The shaft at the end of a ladling arm tilts the cup, driven by an 08B-1 roller chain from a 14-tooth sprocket, one to one. It runs without lubricant, right above molten aluminium.

Measure from the chain's middle plane, forward positive. The rear bush has a 20 mm bore from −22.7 to −11.2; the front one has a 25 mm bore from +10.5 to +32. Both have flanges facing the chain. The cup's holder has a 20 mm bore from +37 to +71, a 6 mm key on top, and a 4 mm pin that crosses vertically 10 mm to the right of the axis, seen from the front, at +45. The shaft enters from the rear through a 64 mm bore. A clutch slips at 120 N m, which puts 4.2 kN on the chain; at +117 a blocked cup pushes up with 3.6 kN. One per machine, 200 a year.

Dry bushes and heat ask for a hard surface that doesn't rust, so the shaft is 420 stainless, turned, hardened to 45 HRC and ground on its journals and seat.

One to one means 14 teeth here too. They are cut on the shaft itself, which saves a hub and key in a narrow space. Their 62.4 mm tip circle just passes the 64 mm bore, so the shaft goes in whole.

Shoulders beside the teeth run against both bush flanges with 0.2 mm of play at each, and hold the shaft endways. The journals are 0.1 mm under the bushes, so that the shaft can expand. In front it steps from 25 to 20 mm, and the holder slides on from outside.

The 20 mm end is the weakest place. A blocked cup bends it with 3,600 × 80 / 785 = 367 MPa, keyway not counted, which the hardened steel stands. A notch across the side takes half of the pin, which stops the holder sliding off.

CAD program (build123d, mm):

```python
"""Cup shaft. z runs forward along its axis, with the chain's middle plane at z = 244; seen from the front, x is to the right and y up."""

import math
from build123d import *

def sin(angle):
    return math.sin(math.radians(angle))


def cos(angle):
    return math.cos(math.radians(angle))


def tan(angle):
    return math.tan(math.radians(angle))


UP = (-90, 0, 0)
RIGHT = (0, 90, 0)
HANG = (Align.CENTER, Align.CENTER, Align.MAX)


def steps(z, *runs, edge=0.5, inside=False):
    """Half the outline of a turned piece as (radius, z), from z upward through runs (diameter, end[, chamfer]).
    Ends and shoulders are chamfered; the edges of narrow grooves stay sharp."""
    sign, starts = -1 if inside else 1, [z, *(run[1] for run in runs)]
    size = [-math.inf, *(sign * run[0] / 2 for run in runs), -math.inf]
    groove = [False, *(run[1] - starts[k] <= 3 and size[k + 1] < min(size[k], size[k + 2]) for k, run in enumerate(runs)), False]
    points = []
    for k, (d, end, *own) in enumerate(runs):
        r, c = d / 2, own[0] if own else edge
        low, high = (size[k + 1] - size[n] >= 1.5 * c and not groove[n] for n in (k, k + 2))
        points += [(r - sign * c, starts[k]), (r, starts[k] + c)] if low and c else [(r, starts[k])]
        points += [(r, end - c), (r - sign * c, end)] if high and c else [(r, end)]
    return points


KEYS = {4: (4, 2.5, 1.8), 5: (5, 3, 2.3), 6: (6, 3.5, 2.8), 8: (7, 4, 3.3), 16: (10, 6, 4.3)}  # DIN 6885 by width: height, depth in shaft, in hub
CHAIN_08B = (12.7, 8.51, 7.75, 11.3, 1.6, 11.81, 4.45, 17, 6, 0)  # ISO 606: pitch, roller, inner width, inner link, plate, height, pin, its length; turnbuckle thread; to a second row
SLIP = 0.03
HOT = 0.1
FOREARM_CHAIN_Z = 244
CUP_TEETH = 14
NARROW_TOOTH = 7.2


def teeth_run(chain, teeth, z, width):
    """The run of a sprocket's blank that the teeth are cut from, with its tips narrowed."""
    return round(chain[0] / sin(180 / teeth) + 0.42 * chain[0], 1), z + width / 2, round(0.1 * chain[0], 1)


PILOT_Z = 256
CENTRE_HOLE = 3
END_PLAY = 0.2
FRONT_BUSH = (25, 28, 21.5, 35, 1.5)
CUP_HUB_REAR = 233
CUP_HUB_FRONT = 251
COLLAR_REAR = 281
COLLAR_FRONT = 315
CUP_SEAT = 20
CUP_SHAFT = (  # in one with its sprocket
    steps(
        222.5, (CUP_SEAT - HOT, CUP_HUB_REAR), (40, FOREARM_CHAIN_Z - NARROW_TOOTH / 2), teeth_run(CHAIN_08B, CUP_TEETH, FOREARM_CHAIN_Z, NARROW_TOOTH), (40, CUP_HUB_FRONT),
        (33, PILOT_Z - FRONT_BUSH[4] - END_PLAY), (FRONT_BUSH[0] - HOT, COLLAR_REAR), (CUP_SEAT - SLIP, COLLAR_FRONT - 2, 1),
    ),
    [],
)
CUP_KEY, CUP_KEY_ANGLE = (CUP_SEAT, 6, 28, 296.5), 90
HOLDER_TOP = 19
HOLDER_FRONT = 297
HOLDER_PIN = Location((CUP_SEAT / 2, HOLDER_TOP, (COLLAR_REAR + HOLDER_FRONT) / 2), UP)
HOLDER_PIN_SIZE = (4, 28)
NOTCH_PLAY = 0.1


def section(profile):
    """The half section of a turned piece, in the XZ plane."""
    outside, inside = profile
    inside = inside or [(0, outside[0][1]), (0, outside[-1][1])]
    if inside[0][1] > outside[0][1]:  # a blind bore
        inside = [(0, outside[0][1]), *inside]
    with BuildSketch(Plane.XZ) as half:
        Polygon(*outside, *inside[::-1], align=None)
    return half.sketch


def key_seat(key):
    """Where a key lies: on the +x side of its shaft, with its length along z."""
    shaft, width, _, middle = key
    return Location((shaft / 2 - KEYS[width][1], 0, middle), RIGHT)


def keyway(key, turn=0):
    with BuildSketch(Plane(Rot(0, 0, turn) * key_seat(key))) as slot:
        SlotOverall(key[2], key[1])
    return slot.sketch


def roller_gap(chain, teeth):
    """Half a sprocket's gap after ISO 606, from its floor on +x: floor, end of the seat, a point on the flank, the flank's end."""
    pitch, roller = chain[0] / sin(180 / teeth) / 2, chain[1]
    seat, flank, span = 0.51 * roller, 0.12 * roller * (teeth + 2), 70 - 45 / teeth
    centre = Vector(pitch - (seat + flank) * cos(span), (seat + flank) * sin(span))
    on_flank = [centre + Vector(flank * cos(a - span), flank * sin(a - span)) for a in (0, 20 * roller / flank, 40 * roller / flank)]
    return [(pitch - seat, 0), *((p.X, p.Y) for p in on_flank)]


def sprocket_gaps(chain, teeth, z):
    """The gaps for a chain's rollers; one points along +x."""
    floor, seat, middle, tip = roller_gap(chain, teeth)
    with BuildSketch() as gap:
        with BuildLine():
            ThreePointArc(seat, floor, (seat[0], -seat[1]))
            for side in (-1, 1):
                ThreePointArc(*[(x, side * y) for x, y in (seat, middle, tip)])
            Polyline(tip, (tip[0] + 2, 0), (tip[0], -tip[1]))
        make_face()
    with BuildSketch(Plane.XY.offset(z)) as gaps:
        with PolarLocations(0, teeth):
            add(gap.sketch)
    return gaps.sketch


def small_teeth(z):
    extrude(sprocket_gaps(CHAIN_08B, CUP_TEETH, z), NARROW_TOOTH / 2, both=True, mode=Mode.SUBTRACT)


def centre_hole(z):
    with Locations((0, 0, z)):
        Cone(0, CENTRE_HOLE / 2, CENTRE_HOLE / 2 / tan(30), align=HANG, mode=Mode.SUBTRACT)


def pin_notch():
    """The section of the notch across the cup shaft."""
    with BuildSketch(Plane(HOLDER_PIN)) as notch:
        with Locations((-NOTCH_PLAY, 0)):
            SlotCenterToCenter(2 * NOTCH_PLAY, HOLDER_PIN_SIZE[0], rotation=90)
            Rectangle(HOLDER_PIN_SIZE[0], HOLDER_PIN_SIZE[0] + 2 * NOTCH_PLAY, align=(Align.MIN, Align.CENTER))
    return notch.sketch


with BuildPart() as shaft:
    revolve(section(CUP_SHAFT), Axis.Z)
    small_teeth(FOREARM_CHAIN_Z)
    extrude(keyway(CUP_KEY, CUP_KEY_ANGLE), CUP_KEY[1], mode=Mode.SUBTRACT)
    extrude(pin_notch(), -HOLDER_PIN_SIZE[1], mode=Mode.SUBTRACT)
    centre_hole(CUP_SHAFT[0][-1][1])

result = shaft.part
```
